Two of these make one propeller that turns clockwise seen from above. The blade swings freely on a 3 mm steel pin, parallel to the rotor's axis and 8.5 mm from it. Spin flings it open, and the user folds it back beside the arm.

Measure from the pin's axis, at mid-height of the slot that holds the root. The slot is 3.0 mm high. Its inner end is a round boss, 7.8 mm across, on the rotor's axis. The next rotor's axis is 228 mm away, and the two discs must not overlap.

At 9,000 rpm the pair has to lift 6.4 N for 0.09 N m of torque. In a hover it turns at 6,100 rpm and lifts 2.9 N. The blade's own pull on the pin comes on top. It works outdoors, and owners buy the whole propeller as a spare. Each craft has two clockwise propellers, so we need 80,000 blades a year, plus spares.

Long flights want a large, slow disc, so the tip lies 104 mm from the pin: the disc is 226 mm across, inside the 228 allowed. A twisted blade in such numbers is moulded, and PA6-GF30 gives it stiffness.

The chord is widest, 28.8 mm in plan, a third of the way out, and narrows to the tip. The blade's angle falls from about 20° there to 7° near the tip, so that each part meets the air at a similar angle. That makes a pitch of roughly 95 mm over most of the outer half. Thickness falls from 2.8 mm near the root to 1 mm at the tip, which keeps mass away from the end.

The root is a disc 8.6 mm across and 2.92 mm high. It has 0.08 mm of play in the slot and clears the boss by 0.3 mm. About 4.5 g, centred some 53 mm from the rotor's axis, pulls with roughly 210 N at 9,000 rpm. Beside the 3.15 mm hole that is 210 / (5.45 x 2.92) = 13 MPa.

The part in FreeCAD (millimetres):

```python
"""Clockwise blade."""

import FreeCAD as App
import Part
from FreeCAD import Vector

SIDES = (1, -1)
RIVET_D = 3
PROP_D = 226
PIVOT_R = 8.5
ROOT_H = 2.92
ROOT_D = 8.6
BLADE_EDGE = 0.85
BLADE = [(10.5, 3.2, 0, -3.2, 0, 2.75), (14, 4, 0.15, -4, -0.2, 2.75), (18, 5.2, 0.6, -6.5, -2.2, 2.8), (23, 7.4, 1.3, -13, -6.2, 2.5), (29, 8.6, 1.7, -18.5, -8.8, 2.3), (36, 8.8, 1.7, -20, -9, 2.1),
         (48, 8.5, 1.4, -18.8, -7, 1.9), (62, 7.9, 0.9, -16.8, -5.2, 1.7), (76, 7.1, 0.4, -14.8, -4.1, 1.5), (90, 6.1, -0.1, -12.8, -3.3, 1.35), (99, 4.8, -0.6, -11.5, -3.1, 1.25),
         (105, 2.6, -1.1, -10.6, -3, 1.15), (109.5, -0.6, -1.7, -9.9, -2.9, 1.1), (PROP_D / 2 - 0.4, -4.8, -2.4, -9.3, -2.9, 1)]


def fair(rows):
    """A curve through the rows that never overshoots them: gives the row at any station."""
    stations = [row[0] for row in rows]
    rates = [[(v - u) / (b[0] - a[0]) for u, v in zip(a, b)] for a, b in zip(rows, rows[1:])]
    slopes = [rates[0], *([2 * p * q / (p + q) if p * q > 0 else 0 for p, q in zip(a, b)] for a, b in zip(rates, rates[1:])), rates[-1]]

    def row_at(s):
        s = min(max(s, stations[0]), stations[-1])
        k = min(sum(station <= s for station in stations), len(rows) - 1) - 1
        h = stations[k + 1] - stations[k]
        t = (s - stations[k]) / h
        return [(1 + 2 * t) * (1 - t) ** 2 * a + t * (1 - t) ** 2 * h * p + t * t * (3 - 2 * t) * b + t * t * (t - 1) * h * q
                for a, b, p, q in zip(rows[k], rows[k + 1], slopes[k], slopes[k + 1])]
    return row_at


def blade_stations():
    row_at = fair(BLADE)
    radii = [10.5, 13, 15.5, 18, 20.5, 23, 26, 29.5, 34, 40, 47, 55, 63, 71, 79, 87, 94, 100, 104.5, 108, 110.5, BLADE[-1][0]]
    return [row_at(r) for r in radii]


def camber(row):
    """Control points of the mean line of one blade section, from the leading edge back."""
    r, lead, lead_z, trail, trail_z, _ = row
    bow = 0.05 * max(lead - trail - 8, 0)
    return [Vector(r - PIVOT_R, lead + (trail - lead) * t, lead_z + (trail_z - lead_z) * t + bow * k) for t, k in ((0, 0), (0.03, 0.15), (0.35, 1.7), (0.7, 0.9), (1, 0))]


def bezier(points):
    curve = Part.BezierCurve()
    curve.setPoles(points)
    return curve.toShape()


def aerofoil(row):
    mean, swell = camber(row), (row[5] - BLADE_EDGE) / 2
    upper, lower = ([p + Vector(0, 0, way * (BLADE_EDGE / 2 + swell * k)) for p, k in zip(mean, (0, 1.15, 1.5, 0.7, 0))] for way in SIDES)
    return Part.Wire([bezier(upper), Part.LineSegment(upper[-1], lower[-1]).toShape(), bezier(lower[::-1]), Part.LineSegment(lower[0], upper[0]).toShape()])


def make_blade_ccw():
    blade = Part.makeLoft([aerofoil(row) for row in blade_stations()], True, False, False, 8)
    root = Part.makeCylinder(ROOT_D / 2, ROOT_H, Vector(0, 0, -ROOT_H / 2))
    hole = Part.makeCylinder((RIVET_D + 0.15) / 2, 2 * ROOT_H, Vector(0, 0, -ROOT_H))
    return blade.fuse(root).removeSplitter().cut(hole)


part = make_blade_ccw()

result = part.mirror(Vector(0, 0, 0), Vector(0, 1, 0))
Part.show(result)
```
